Service staff reach a robot sweeper's electronics, fuses and fan through an opening in its back. The door for it must also let out the fan's air. x runs from the middle, z from the floor, in mm.

- The body's back is upright to z 900, curves forward with a 439 radius to z 1,050, then leans at 20 degrees.
- Opening: 396 wide, z 630 to 1,046.
- M5 rivet nuts, standing 1 proud, at x ±198, z 618 and 1,060.
- The fan blows 160 m³/h rearward at x 8 to 76, z 697 to 736. Its outlet ends 9 short of the door's inner face.
- Handle brackets above begin at z 1,077.
- 200 a year. Opened for service only, so a hex key is acceptable.

The back curves one way only, so the door needs no mould. I rout 3 mm ABS flat, with all its holes, and bend it hot over a form to the body's curve. A laser would melt its edges and give off toxic fumes. It lies 1 mm off the body, on the rivet nuts.

It measures 424 mm across and runs from z 604 to 1,072. That overlaps the opening by 14 mm at the sides and 26 mm above and below, which leaves room for the screws and stays clear of the handle. The corners have a 14 mm radius.

For the air there are 18 slots of 92 x 7 mm, in three columns of six, centred on the fan's height. Together they open 11,400 mm², so 160 m³/h would leave at about 4 m/s if it spread evenly. It won't: it leaves the fan's 68 x 39 mm outlet at about 17 m/s, only 9 mm from the door, and the slots straight behind the outlet open just 1,100 mm². The rest of the air must turn aside to reach the other slots, so the back pressure is to be tested.

CAD program (CadQuery, mm):

```python
"""Rear door."""

from math import cos, radians, sin, sqrt, tan
import cadquery as cq

SIDES = (-1, 1)  # left and right, seen from the front
REAR = 722
NECK_Z = 1050
LEAN = {"rear": (900, 20)}  # where each face starts to curve in, and its angle above the neck
COVER = 3
LAP = 1
DOOR_W = 424
DOOR_Z = (604, 1072)
DOOR_LAP = (14, 26)
PLATE = 3
THIN = 2
TOP_Z = 510
TOP = TOP_Z + PLATE
BOX_H = 182
FAN_Z = TOP + BOX_H + THIN
SCROLL_H = 39
CLEAR = {5: 5.5}  # clearance holes, ISO 273


def inset(z, face):
    """How far a face of the skin has leant in at height z."""
    knee, angle = LEAN[face][0], radians(LEAN[face][1])
    r = (NECK_Z - knee) / sin(angle)
    if z < NECK_Z:
        return r - sqrt(r**2 - max(z - knee, 0) ** 2)
    return r * (1 - cos(angle)) + (z - NECK_Z) * tan(angle)


def on_rear(x, z, out=0):
    """A plane facing out of the rear skin, lifted off it by out."""
    angle = radians(LEAN["rear"][1]) * (z > NECK_Z)
    origin = (x, REAR - inset(z, "rear") + out * cos(angle), z + out * sin(angle))
    return cq.Plane(origin=origin, xDir=(-1, 0, 0), normal=(0, cos(angle), sin(angle)))


DOOR_NUTS = [(s * (DOOR_W / 2 - DOOR_LAP[0]), z) for s in SIDES for z in (DOOR_Z[0] + 14, DOOR_Z[1] - 12)]

# Opens onto the electronics box, fuses and fan; its slots let the fan's air out
knee, angle = LEAN["rear"][0], radians(LEAN["rear"][1])
r = (NECK_Z - knee) / sin(angle)


def on_bend(out, a):
    """The point at angle a round the bend, in y and z."""
    return (REAR - r + (r + out) * cos(a), knee + (r + out) * sin(a))


inner, outer = LAP, LAP + COVER
inner_top = on_rear(0, DOOR_Z[1], inner).origin
outer_top = on_rear(0, DOOR_Z[1], outer).origin

door = (
    cq.Workplane("YZ")
    .moveTo(REAR + inner, DOOR_Z[0])
    .lineTo(REAR + outer, DOOR_Z[0])
    .lineTo(REAR + outer, knee)
    .threePointArc(on_bend(outer, angle / 2), on_bend(outer, angle))
    .lineTo(outer_top.y, outer_top.z)
    .lineTo(inner_top.y, inner_top.z)
    .lineTo(*on_bend(inner, angle))
    .threePointArc(on_bend(inner, angle / 2), (REAR + inner, knee))
    .close()
    .extrude(DOOR_W / 2, both=True)
    .edges()
    .filter(lambda e: abs(e.Length() - COVER) < 0.01)
    .fillet(14)
)

slots = (
    cq.Workplane("XZ", origin=(0, REAR + LAP, FAN_Z + SCROLL_H / 2))
    .rarray(104, 13, 3, 6)
    .slot2D(92, 7)
    .extrude(-COVER)
)
door = door.cut(slots)

for x, z in DOOR_NUTS:
    door = door.cut(cq.Workplane(on_rear(x, z, LAP + COVER)).circle(CLEAR[5] / 2).extrude(-COVER))

result = door
```
